- Joins a drone's leg to the skid that it stands on.
- Datum: the point where both axes cross; z runs up along the leg.
- Skid: level tube, 18 mm outside, passing straight through along y. A rubber cap, 28 mm across, is pressed on each end.
- Leg: tube of 20 mm outside and 1 mm wall, square to the skid and leaning 6.5° from upright. It ends at z = 11.
- The skid must be adjustable along y and come off for replacement.
- Load: 205 N down the leg in a hard landing.
- Ground: concrete or gravel, wet and salty, −20 to 50 °C.
- Four per craft, 160 a year.

Neither tube should be drilled, so the tee clamps both. A 1.2 mm slit runs from the skid's bore up through the leg's socket, and two M4 bolts close it on both tubes at once. Loosened, they let the skid slide, or come out once the cap on one end is pulled off.

PA12 gives enough to clamp and doesn't rust; printing makes the crossed bores and the slit without tooling. The sleeve is 50 mm long on the skid, and the leg enters 35 mm deep, both with 3.5 mm walls. The leg's end bears on a floor, 2 mm thick where it crosses the skid: 205 N on 60 mm² of tube end is 3.4 MPa.

A 14 mm web joins the sleeves and holds the bolts at y = ±18.5, z = 17.5. There their 7 mm heads pass both sleeves on the way in with 1.5 mm to spare. Clamping force after long heat is to be tested.

The part in FreeCAD (millimetres):

```python
"""Skid tee. Slit down to the skid: two bolts close it on leg and skid at once. z along the leg."""

import FreeCAD as App
import Part
from FreeCAD import Vector

CLEARANCE = {3: 3.4, 4: 4.5}
LEAD_IN = 0.5
LEG_D = 20
LEG_END = 11
SKID_D = 18
TEE_L, TEE_H, TEE_WALL, TEE_WEB, TEE_SLIT, TEE_BOLT = 50, 46, 3.5, 14, 1.2, (18.5, 17.5)
FAR = 1000


def outline(points):
    """A face with these corners."""
    return Part.Face(Part.makePolygon([*points, points[0]]))


def turn(points):
    """Revolves a half section (radius, length) about z."""
    return outline([Vector(r, 0, s) for r, s in points]).revolve(Vector(0, 0, 0), Vector(0, 0, 1), 360)


def lead_in(side, d):
    """Chamfers the mouth of the skid's hole on that side."""
    return Part.makeCone(d / 2, d / 2 + LEAD_IN, LEAD_IN,
                         Vector(0, side * (TEE_L / 2 - LEAD_IN), 0), Vector(0, side, 0))


def along_y(d, length):
    return Part.makeCylinder(d / 2, length, Vector(0, -length / 2, 0), Vector(0, 1, 0))


def along_x(y, z, d, length):
    return Part.makeCylinder(d / 2, length, Vector(-length / 2, y, z), Vector(1, 0, 0))


bolt_y, bolt_z = TEE_BOLT

leg = turn([(0, 0), (LEG_D / 2 + TEE_WALL - 1.5, 0), (LEG_D / 2 + TEE_WALL, 8),
            (LEG_D / 2 + TEE_WALL, TEE_H - 1.2), (LEG_D / 2 + TEE_WALL - 1.2, TEE_H), (0, TEE_H)])
skid = along_y(SKID_D + 2 * TEE_WALL, TEE_L)

web_points = [(-TEE_L / 2 + 1, 0), (TEE_L / 2 - 1, 0), (TEE_L / 2 - 1, bolt_z + 5), (0, TEE_H), (-TEE_L / 2 + 1, bolt_z + 5)]
web = outline([Vector(-TEE_WEB / 2, y, z) for y, z in web_points]).extrude(Vector(TEE_WEB, 0, 0))
web = web.makeFillet(3, [e for e in web.Edges if e.BoundBox.XLength > TEE_WEB / 2])

tee = leg.fuse(skid).removeSplitter().fuse(web).removeSplitter()

tee = tee.cut(along_y(SKID_D, FAR))
for side in (-1, 1):
    tee = tee.cut(lead_in(side, SKID_D))
tee = tee.cut(turn([(0, LEG_END), (LEG_D / 2, LEG_END), (LEG_D / 2, TEE_H - 0.8), (LEG_D / 2 + 0.8, TEE_H), (0, TEE_H)]))
tee = tee.cut(Part.makeBox(TEE_SLIT, 2 * FAR, FAR, Vector(-TEE_SLIT / 2, -FAR, 0)))
for y in (-bolt_y, bolt_y):
    tee = tee.cut(along_x(y, bolt_z, CLEARANCE[4], FAR))

result = tee.removeSplitter()
Part.show(result)
```
